Centre of a cleaning robot's drive wheel. Distances run along the axle from the inboard end of its bearing bush.

- Axle: 5.96 mm shank; its hexagon head, 8 mm across flats, lies from 6.4 to 9.4 mm inboard and drives the wheel.
- The bush sits in a fixed boss, about 14.2 mm across near its end, which is level with the bush. The hub runs against the bush with 0.2 mm of play.
- A gearbox wall stands 13.1 mm outboard.
- A TPU tyre, 70 mm outside and 62 mm inside, is formed hot onto the hub, from 12.6 mm outboard to 9.4 mm inboard.
- Load 18 N; torque 0.9 N m at peak.
- Hair and grit must be kept from the bush.
- Two per robot, so 60,000 a year.

The bush has to lie inside the wheel, so the hub is a cup, open towards the gearbox. The tyre's load then falls within the bush's length and not beyond its end.

Glass-filled nylon stands the heat when the tyre is moulded on, and stays stiff round the axle. Injection moulding forms the cup in one draw, parted at its open side. The rim is 1.8 mm thick and the end wall 2 mm, tied together by six ribs 1.2 mm thick and 6 mm high.

The axle's head sinks into a 3 mm deep hexagon, which carries the torque. Beyond it the bore is 0.05 mm tight on the shank and keeps the wheel true. The central boss ends 0.2 mm from the bush.

Against hair, a collar with a 16 mm bore reaches 3 mm over the fixed boss. The gap of about 0.9 mm leads round a corner before it reaches the bush.

The part in FreeCAD (millimetres):

```python
"""Wheel hub. z points outboard from the gearbox wall; the bush's inboard end lies at z = -13.1."""

import math

import FreeCAD as App
import Part
from FreeCAD import Vector

WALL = 2
THIN = 1.6
DRAFT, STEEP = 1, 0.6  # degrees; STEEP on tall walls
THIN_BLEND = THIN / 2
TIGHT, LEAD_IN = 0.08, 0.4  # the largest interference of a press fit in plastics, and the chamfer at its mouth
NEAR = (3.1, 8.3)
THRUST = 0.2
WHEEL_W = 22
WHEEL_X = 116.5
RIM_D = 62
ARM_X = 128
AXLE_D = 6
AXLE_HEX = 8
BUSH_D = 10
BUSH_L = 16


def hexagon(across_flats, z):
    radius = across_flats / 2 / math.cos(math.radians(30))
    corners = [Vector(radius * math.cos(math.radians(60 * k)), radius * math.sin(math.radians(60 * k)), z) for k in range(7)]
    return Part.Face(Part.makePolygon(corners))


def drawn(diameter, start, end, draft=DRAFT):
    """A disc, true at start, extruded down to end with its side leaning in by the draft (out, if that is negative)."""
    height = start - end
    lean = height * math.tan(math.radians(draft))
    return Part.makeCone(diameter / 2 - lean, diameter / 2, height, Vector(0, 0, end))


def rib(x0, x1, width, start, end, draft):
    """A rib along x, of that width at start, with its sides leaning in by the draft towards end."""
    top = width / 2
    foot = top - (start - end) * math.tan(math.radians(draft))
    section = Part.makePolygon([
        Vector(x0, -foot, end),
        Vector(x0, foot, end),
        Vector(x0, top, start),
        Vector(x0, -top, start),
        Vector(x0, -foot, end),
    ])
    return Part.Face(section).extrude(Vector(x1 - x0, 0, 0))


def tight(diameter):
    """Interference of a press fit in plastics: about one per cent of a small diameter."""
    return min(round(0.008 * diameter + 0.004, 2), TIGHT)


def seat(diameter, mouth, floor):
    """A tight hole for a pin, bush or bearing of that diameter, with a lead-in."""
    radius = (diameter - tight(diameter)) / 2
    bore = Part.makeCylinder(radius, floor - mouth, Vector(0, 0, mouth))
    return bore.fuse(Part.makeCone(radius + LEAD_IN, radius, LEAD_IN, Vector(0, 0, mouth)))


BUSH_Z = NEAR[0] - THRUST - BUSH_L, NEAR[0] - THRUST
HUB_Z = WHEEL_X - WHEEL_W / 2 - ARM_X, WHEEL_X + WHEEL_W / 2 - ARM_X
AXLE_HEAD, AXLE_SHANK = (HUB_Z[0], HUB_Z[0] + 3), AXLE_D - 0.04

inner, outer = HUB_Z
floor = inner + WALL

rim = drawn(RIM_D, outer, inner, STEEP).cut(drawn(RIM_D - 3.6, outer, floor, STEEP))
boss = drawn(AXLE_D + 5, BUSH_Z[0] - THRUST, floor, -DRAFT)
head = Part.makeCylinder((AXLE_HEX + 5) / 2, AXLE_HEAD[1] + WALL - floor, Vector(0, 0, floor))

# dust collar round the bearing
collar = drawn(BUSH_D + 9, BUSH_Z[0] + 3, floor, -STEEP).cut(drawn(BUSH_D + 6, BUSH_Z[0] + 3, floor, STEEP))

spoke = rib(BUSH_D / 2 + 4, RIM_D / 2 - 1.2, 1.2, inner + 8, floor, -STEEP)
spokes = [spoke.rotated(Vector(0, 0, 0), Vector(0, 0, 1), 60 * k) for k in range(6)]

hub = rim.multiFuse([boss, head, collar] + spokes).removeSplitter()

# the edges that lie on or rise from the floor outside the collar
roots = [
    e for e in hub.Edges
    if any(abs(v.Z - floor) < 0.01 and math.hypot(v.X, v.Y) > BUSH_D / 2 + 4 for v in e.Vertexes)
]
hub = hub.makeFillet(THIN_BLEND, roots)

hub = hub.cut(hexagon(AXLE_HEX, AXLE_HEAD[0]).extrude(Vector(0, 0, AXLE_HEAD[1] - AXLE_HEAD[0])))
hub = hub.cut(seat(AXLE_SHANK, AXLE_HEAD[1], BUSH_Z[0] - THRUST))

result = hub
Part.show(result)
```
